Shaft of a 110 mm stepper motor. All positions are from the mounting face, rearward positive.
- Coupling: 19 h6, tip at -39 mm, 6 x 6 x 30 key, M5 thread in the end.
- Lip seal for 20 mm, from -1.3 to 4.8 mm.
- Front bearing: 20 mm bore, 6.5 to 20.5 mm, inner ring held both ways, with a 1.2 mm DIN 471 clip in front.
- Rotor cores: 25 mm bore, 23 to 112 mm, with a tongue 3.95 mm wide and 1.6 mm high. Neighbouring cores have opposite magnetic poles, which the shaft must not bridge.
- Rear bearing: 17 mm bore, 117.8 to 129.8 mm, pressed forward with 120 N.
- A 14 mm hole in the housing from 134 to 137 mm.
- Encoder hub: 8 mm bore, front at 146.5 mm, 10 mm long, clamped by a radial screw 6.5 mm behind its front.
- Loads: 12 N m; 300 N across at -19.5 mm; 330 N outward, 60 N inward; 1,500 rpm.
- 10,000 a year.

Magnetic separation settles the material: austenitic 303 doesn't carry the cores' flux, and it turns well. I turn the bar, mill the keyways and flat, then grind the seats between centres, with a 1.5 mm run-out at each ground shoulder. With a plain stub and a plain M5 hole the shaft would have nothing to run on, so the stub's end has a 60° centre hole, 2 mm opening to 4.25 mm, and the M5 hole a 60° countersink 7 mm across. The countersink leaves 10.3 mm of thread, and the centre hole 2.5 mm of metal under the hub's screw.

A 27 mm collar backs the front bearing and stops the cores. The journals are 20.01 and 17.01 mm, so the inner rings sit tight. The cores slide on at 24.97 mm.

Bending is highest at the front bearing: 300 x 33 / 787 = 13 MPa. The key presses its flank with 1,263 N over about 72 mm2, 18 MPa.

The tongues' keyway floor lies 10.7 mm from the axis. That is above both neighbouring steps, so the cutter runs out freely through the collar and at the rear.

Behind the bearing a 12 mm neck clears the housing. The 7.98 mm stub has a flat 8 mm long, so the hub's screw can't raise a burr on its fit.

The model, in OpenSCAD:

```openscad
// Shaft.

$fn = 96;
eps = 0.01;

LEAD_IN = 0.5;
CORE_L = 20;
CORE_BORE = 25;
CORE_Z = 23;
TONGUE_W = 4;
TONGUE_H = 1.8;
MAGNET_T = 3;
CORE_PITCH = CORE_L + MAGNET_T;
FRONT_BEARING = [20, 47, 14, 28.6];  // 6204, which locates the rotor both ways
FRONT_BEARING_Z = 6.5;
REAR_BEARING = [17, 40, 12, 24.4];  // 6203
REAR_BEARING_Z = 117.8;
COLLAR_Z = FRONT_BEARING_Z + FRONT_BEARING[2];
CLIP_GROOVE_D = 19;
CLIP_GROOVE_W = 1.3;
SHAFT_D = 18.99;
SHAFT_OUT = 39;
SHOULDER_Z = -4.5;
KEY_W = 6;
KEY_L = 30;
KEYWAY_H = 3.5;
END_TAP = 5;
END_TAP_L = 12;
END_DRILL_L = 15;
END_CONE_D = 7;  // countersink of the M5 hole, which is the front centre
CENTRE_D = [4.25, 2];  // rear centre, in the stub's end: its mouth and pilot
CENTRE_L = 4;  // the pilot's depth
COLLAR_D = 27;
STEP_D = 21.2;
NECK_D = 12;
STUB_D = 7.98;
STUB_Z = 146.5;
SHAFT_END = 157.5;
FLAT_Y = 3.5;
FLAT_L = 8;
RELIEF_W = 1.5;  // run-out for the wheel at each ground shoulder
RELIEF_H = 0.2;
KEYWAY_W = 5.98;  // P9
KEY_SET = 0.5;  // how far the key stands back from the tip

CORES_END = CORE_Z + 4 * CORE_PITCH - MAGNET_T;
JOURNAL_END = REAR_BEARING_Z + REAR_BEARING[2] + 0.2;

// [diameter, z of its far end]
SHAFT_STEPS = [
    [SHAFT_D, SHOULDER_Z],
    [FRONT_BEARING[0] + 0.01, COLLAR_Z],
    [COLLAR_D, CORE_Z],
    [CORE_BORE - 0.03, CORES_END + 1],
    [STEP_D, REAR_BEARING_Z],
    [REAR_BEARING[0] + 0.01, JOURNAL_END],
    [NECK_D, STUB_Z],
    [STUB_D, SHAFT_END]
];
TIP_CHAMFER = 1;

// [step, end of it that has the relief: 1 far, -1 near]
GROUND = [[0, 1], [1, 1], [3, -1], [5, -1], [7, -1]];
RELIEFS = [
    for (g = GROUND)
        [SHAFT_STEPS[g[0]][0] - 2 * RELIEF_H,
         g[1] > 0 ? SHAFT_STEPS[g[0]][1] - RELIEF_W : SHAFT_STEPS[g[0] - 1][1]]
];

// The shoulder at z between diameters d and after, with a lead-in on the larger
function shoulder(d, z, after) =
    let (edge = min(LEAD_IN, abs(after - d) / 4, max(d, after) == COLLAR_D ? 0.3 : 1))
    after > d
        ? [[d / 2, z], [after / 2 - edge, z], [after / 2, z + edge]]
        : [[d / 2, z - edge], [d / 2 - edge, z], [after / 2, z]];

// [radius, z] along the shaft from its tip, with a lead-in on each step
shaft_profile = [
    [SHAFT_D / 2 - TIP_CHAMFER, -SHAFT_OUT],
    [SHAFT_D / 2, TIP_CHAMFER - SHAFT_OUT],
    for (k = [0 : len(SHAFT_STEPS) - 2])
        each shoulder(SHAFT_STEPS[k][0], SHAFT_STEPS[k][1], SHAFT_STEPS[k + 1][0]),
    [STUB_D / 2, SHAFT_END - LEAD_IN],
    [STUB_D / 2 - LEAD_IN, SHAFT_END]
];

// Half section of a ring cut down to diameter d
module groove(d, z, width) {
    translate([d / 2, z])
        square([COLLAR_D - d / 2, width]);
}

// Half section of a blind hole, drilled a pitch under d and then tapped, or reamed, for its length
module tapped(d, pitch, length, depth) {
    core = (d - pitch) / 2;
    polygon([[0, -eps], [d / 2, -eps], [d / 2, length], [core, length],
             [core, depth], [0, depth + core / tan(70)]]);
}

// Half section of the 60 degree centre at the tip
module front_centre() {
    r = END_CONE_D / 2;
    polygon([[0, -SHAFT_OUT - eps], [r, -SHAFT_OUT - eps], [r, -SHAFT_OUT],
             [0, r / tan(30) - SHAFT_OUT]]);
}

// Half section of the 60 degree centre in the stub
module rear_centre() {
    mouth = CENTRE_D[0] / 2;
    pilot = CENTRE_D[1] / 2;
    polygon([[0, SHAFT_END - CENTRE_L - pilot / tan(60)],
             [pilot, SHAFT_END - CENTRE_L],
             [pilot, SHAFT_END - (mouth - pilot) / tan(30)],
             [mouth, SHAFT_END], [mouth, SHAFT_END + eps], [0, SHAFT_END + eps]]);
}

// Round-ended slot along z, from its floor at y outwards; z1 and z2 are the centres of its ends
module keyway(width, y, z1, z2) {
    translate([0, y + KEY_W, 0])
        rotate([90, 0, 0])
            linear_extrude(KEY_W)
                hull()
                    for (z = [z1, z2])
                        translate([0, z])
                            circle(d = width);
}

module turned() {
    rotate_extrude()
        difference() {
            polygon([[0, -SHAFT_OUT], each shaft_profile, [0, SHAFT_END]]);
            for (r = RELIEFS)
                groove(r[0], r[1], RELIEF_W);
            groove(CLIP_GROOVE_D, FRONT_BEARING_Z - CLIP_GROOVE_W, CLIP_GROOVE_W);
            translate([0, -SHAFT_OUT])
                tapped(END_TAP, 0.8, END_TAP_L, END_DRILL_L);
            // 60 degree centres, between which the seats are ground
            front_centre();
            rear_centre();
        }
}

difference() {
    turned();
    // Keyway, open at the tip
    keyway(KEYWAY_W, SHAFT_D / 2 - KEYWAY_H,
           KEY_SET - SHAFT_OUT - KEY_L + KEYWAY_W / 2,
           KEY_SET - SHAFT_OUT + KEY_L - KEYWAY_W / 2);
    // Keyway for the cores' tongues, and the flat for the hub's set screw
    keyway(TONGUE_W, CORE_BORE / 2 - TONGUE_H, COLLAR_Z, CORES_END + 1);
    translate([-STUB_D / 2, FLAT_Y, SHAFT_END - FLAT_L])
        cube([STUB_D, 1, FLAT_L + eps]);
}
```
